- **What it does:** clamps a nylon rover wheel to its metal hub, from the outboard side.
- **Datum:** the wheel web's outboard face, on the axle.
- **Wheel:** web 5 mm thick. Four metal sleeves stand in it on a 32 mm circle, 4.5 mm outside and 3.2 mm inside, flush with both faces.
- **Hub:** a 20 mm barrel passes through the middle. Its flange, behind the web, is 42 mm across, with M3 threads 5 mm deep.
- **Screws:** four M3 × 12 button heads, 5.7 mm across. They must not stand out behind the flange.
- **Loads:** 1.2 N m of drive torque; knocks from stones; a 580 N wheel load in a fall.
- **Surroundings:** outdoors, sand.
- **Yearly need:** 6.

A screw head of 5.7 mm reaches only 0.6 mm past a sleeve's edge, too little to hold nylon. The ring spreads the clamping over the whole web and keeps the sleeves from working out, since its 3.4 mm holes are smaller than they are.

Its outside is 42 mm, the same as the flange, so the web is gripped between two equal faces. The 20.4 mm bore slips over the barrel.

The screws set the thickness: 12 - 5 - 5 = 2 mm puts their ends level with the flange's back. That is enough, as the ring itself carries little of the torque or of a fall: both pass from the sleeves to the flange, at worst through the screws. The torque gives each screw 1.2 / (4 × 0.016) = 19 N and the fall 580 / 4 = 145 N, while an M3 screw bears over 1,000 N in shear.

A flat ring with five holes is laser work, here in 5052 sheet, which stands up to weather and is anodised.

CAD program (CadQuery, mm):

```python
"""Wheel ring."""

import cadquery as cq

HUB_D = 20
FLANGE_D = 42
FLANGE_PCD = 32
RING_T = 2
CLEARANCE = {2: 2.4, 2.5: 2.9, 3: 3.4}

ring = (
    cq.Workplane("XY")
    .circle(FLANGE_D / 2)
    .circle(HUB_D / 2 + 0.2)
    .extrude(RING_T)
    .cut(
        cq.Workplane("XY")
        .polarArray(FLANGE_PCD / 2, 45, 360, 4)
        .circle(CLEARANCE[3] / 2)
        .extrude(RING_T)
    )
)

result = ring
```
